- Job: stiffen the edge of a survey drone's battery opening, seat the hatch's seal and take both its fasteners.
- Datum: centreline, y aft, z up from the ground.
- Fuselage skin: 1.2 mm sheet, a squarish oval 120 wide with its top at z 226 at y −300, and 152 wide with its top at z 251 at y −140. Aft of y −77 the frame lies under the sintered wing saddle instead, 1.2 thick there.
- Opening, seen from the side: from the top at y −346 down to (−324, 185), then (−170, 209), (−95, 226) and (−77, 238).
- Hatch: 1 mm skin, flush. Its foam strip is 5 wide and 2 thick, to be squeezed by 0.6.
- Front bolt: 8 wide, top face 8 below the skin at y −304 and parallel to it, tip 38 further forward; it draws back 4.
- Rear screw: M4 × 8 at y −90, from z 249 down. Under its 20 mm head the hatch has a boss 23.2 wide, whose flat underside lies 1.5 lower.
- Load: about 12 N of suction on the hatch. Light rain.
- 100 a year.

The frame has to follow a double-curved skin and carry a seal seat, a bolt keeper and a screw lug. Sintered PA12 makes all of that in one piece without a tool.

Outside the opening's edge a band about 6 mm wide and 2.2 mm thick is bonded behind the skin. Inside the edge the frame steps down and runs 7 mm inward. Its face there lies 2.4 mm below the outer surface. With the hatch's 1 mm skin that leaves 1.4 mm for the 2 mm foam, which gives the 0.6 mm squeeze.

The keeper is 18 mm wide and lies 0.1 mm above the bolt. It overlaps the tip by 3 mm, so a 4 mm draw frees it with 1 mm to spare. At the rear a 12 mm round lug, 8 mm deep, has a 5 mm hole right through for a hot-set M4 insert, because nylon threads would wear with the hatch opened at every battery change. An arm 28 mm wide ties the lug to the rim.

Round the screw a 24 mm recess for the hatch's boss cuts through the seat. The foam is broken there, for 5 mm at its outer edge and 20 mm at its inner one. An arm only as wide as the lug, 12 mm, would leave the cut open below on both sides, and rain could drop straight through into the battery bay. So the arm is 2 mm wider than the recess on each side. Round the recess it stands 1 mm higher than the lug, so that it joins the seat's underside and bends less. Under the cut it leaves a closed floor 3.5 mm thick, on which the boss rests.

The floor doesn't seal. On each side of the boss a slit 0.4 mm wide and about 3 mm high stays open. Rain that gets in at the hatch's rear edge can still creep through it, run off the floor's front edge at y −90 and drip into the battery bay. Behind the recess only 0.7 mm is left to the opening's edge, too little for foam. The lead engineer must choose: accept that drip in light rain, or have the screw moved 7 mm forward on the hatch and this frame together, which would let the foam run on unbroken.

The part in CadQuery (millimetres):

```python
"""Hatch frame."""

import math
import cadquery as cq

GLUE = 0.1  # gap between the bolt and its keeper
PLAY = 0.3  # gap round the hatch
INSERT_M4 = 5
HULL = (  # y, half width, belly, back, fullness above and below
    (-405, 0, 164, 164, 2.2, 2.2), (-400, 14, 150, 177, 2.2, 2.3), (-385, 30, 134, 192, 2.3, 2.5),
    (-355, 45, 122, 208, 2.4, 2.7), (-300, 60, 113, 226, 2.5, 2.8), (-220, 71, 105, 243, 2.5, 2.8),
    (-140, 76, 99, 251, 2.5, 2.8), (-70, 77, 97, 252, 2.5, 2.8), (0, 76, 98, 250, 2.5, 2.8),
    (120, 70, 103, 240, 2.5, 2.8), (250, 59, 108, 226, 2.5, 2.8), (400, 46, 113, 210, 2.5, 2.8),
    (550, 36, 119, 194, 2.6, 2.8), (678, 28, 128, 183, 2.7, 2.7), (714, 26, 130, 182, 2.3, 2.3))
SHELL = 1.2
WALL = 1
SKIN_GLUE = 0.18  # bond line on the free side of formed sheet
LINING = SHELL + SKIN_GLUE  # what is bonded into the fuselage begins this deep
RIM = 6
LIP = 7
HATCH = ((-369, 290), (-369, 240), (-324, 185), (-170, 209), (-135, 217), (-95, 226), (-77.3, 238), (-77.3, 290))  # side view
ROUTED_R = 5.2  # corners of the hatch's outline
GASKET_T, GASKET_SQUEEZE, HATCH_RIM_WALL = 2, 0.6, 3.6
HATCH_SCREW_Y, HATCH_SCREW_D, HATCH_SCREW_H = -90, 20, 3
HATCH_LATCH_Y = -304
BOLT_TOP = -8
BOLT_TIP = -38


def blend(xs, ys, x):
    """The value at x on a smooth curve through the points that never overshoots them."""
    rates = [(b - a) / (v - u) for a, b, u, v in zip(ys, ys[1:], xs, xs[1:])]
    slopes = [rates[0], *(2 * p * q / (p + q) if p * q > 0 else 0 for p, q in zip(rates, rates[1:])), rates[-1]]
    k = min(max(sum(v <= x for v in xs) - 1, 0), len(rates) - 1)
    h = xs[k + 1] - xs[k]
    t = (x - xs[k]) / h
    return (1 + 2 * t) * (1 - t) ** 2 * ys[k] + t * (1 - t) ** 2 * h * slopes[k] + t * t * (3 - 2 * t) * ys[k + 1] + t * t * (t - 1) * h * slopes[k + 1]


def row_at(rows, x):
    xs, *columns = zip(*rows)
    return [blend(xs, column, x) for column in columns]


def station(rows, y, wall=0):
    """Half width, belly, back and fullness of a round-nosed body at y, wall inside its surface."""
    rooted = [(math.sqrt(row[0] - rows[0][0]), *row[1:]) for row in rows]
    outer = lambda at: row_at(rooted, math.sqrt(max(at - rows[0][0], 0)))
    ball = [(outer(y + wall * math.sin(k / 10)), wall * math.cos(k / 10)) for k in range(-15, 16)] if wall else [(outer(y), 0)]
    return (min(r[0] - d for r, d in ball), max(r[1] + d for r, d in ball), min(r[2] - d for r, d in ball), *outer(y)[3:])


def oval(rows, y, wall=0):
    """Points x, z round a body's section, from the keel."""
    half, low, high, above, below = station(rows, y, wall)
    for k in range(32):
        c, s = math.sin(k * math.pi / 16), -math.cos(k * math.pi / 16)
        n = above if s > 0 else below
        r = (abs(c) ** n + abs(s) ** n) ** (-1 / n)
        yield half * r * c, (low + high) / 2 + (high - low) / 2 * r * s


def ring(points):
    points = [cq.Vector(*p) for p in points]
    return cq.Wire.assembleEdges([cq.Edge.makeSpline(points, periodic=True, parameters=list(range(len(points) + 1)))])


def hull_stations(rows, wall=0):
    """Where a body's sections stand: close together at its nose."""
    nose, end = rows[0][0] + wall + 0.2, rows[-1][0] + wall
    count, even = (36, 0.02) if end - nose > 500 else (16, 0.12)
    return [nose + (end - nose) * (even * k / count + (1 - even) * (k / count) ** 2) for k in range(count + 1)]


def streamline(rows, wall=0):
    """A round-nosed body along y; with wall, the room inside it, which runs past its open end."""
    return cq.Solid.makeLoft([ring((x, y, z) for x, z in oval(rows, y, wall)) for y in hull_stations(rows, wall)])


def hull(wall=0):
    return cq.Workplane(obj=streamline(HULL, wall))


def hull_z(x, y, side, wall=0):
    """Height of the back (side 1) or the belly (-1) at x, y."""
    half, low, high, above, below = station(HULL, y, wall)
    n = above if side > 0 else below
    return (low + high) / 2 + side * (high - low) / 2 * (1 - abs(x / half) ** n) ** (1 / n)


def room(outline, grow):
    """All that lies inside a side view's outline, grown. Its sharper corners are rounded."""
    return (
        cq.Workplane("YZ", origin=(-100, 0, 0))
        .polyline(outline).close()
        .offset2D(grow, "intersection")
        .extrude(200)
        .edges("|X")
        .filter(lambda edge: not -200 < edge.Center().y < -120)  # the two slight bends of the lower edge stay
        .fillet(max(ROUTED_R + grow, 1))
    )


HATCH_SCREW = (0, HATCH_SCREW_Y, hull_z(0, HATCH_SCREW_Y, 1) - HATCH_SCREW_H + 0.5)
NOSE_SLOPE = math.degrees(math.atan2(hull_z(0, HATCH_LATCH_Y + 5, 1) - hull_z(0, HATCH_LATCH_Y - 5, 1), 10))
HATCH_LATCH = cq.Location(cq.Vector(0, HATCH_LATCH_Y, hull_z(0, HATCH_LATCH_Y, 1)), cq.Vector(1, 0, 0), NOSE_SLOPE)

frame = (
    hull(LINING)
    .intersect(room(HATCH, RIM))
    .cut(hull(HATCH_RIM_WALL))
    .cut(room(HATCH, -LIP))
)

# keeper of the hatch's bolt
keeper = (
    cq.Workplane(cq.Plane(HATCH_LATCH))
    .transformed(offset=(0, BOLT_TIP - 1, BOLT_TOP + GLUE))
    .box(18, 8, 3.6, centered=(True, True, False))
)

# lug of the hatch's screw
x, y, z = HATCH_SCREW
lug = cq.Workplane("XY", origin=(x, y, z - 1.5)).circle(6).extrude(-8)
# arm: joins the seat's underside and the rim, and floors the recess where it cuts the seat
arm = cq.Workplane("XY", origin=(x, y + 9, z - 0.5)).rect(28, 18).extrude(-4.5)
frame = frame.union(lug.union(arm)).union(keeper)

# seat of the gasket
frame = frame.cut(room(HATCH, PLAY).cut(hull(WALL + GASKET_T - GASKET_SQUEEZE)))

# recess and bore of the hatch's screw
recess = cq.Workplane("XY", origin=(x, y, z - 1.5)).circle(HATCH_SCREW_D / 2 + 2).extrude(6)
bore = cq.Workplane("XY", origin=(x, y, z - 1.5)).circle(INSERT_M4 / 2).extrude(-9)
frame = frame.cut(recess).cut(bore)

result = frame
```
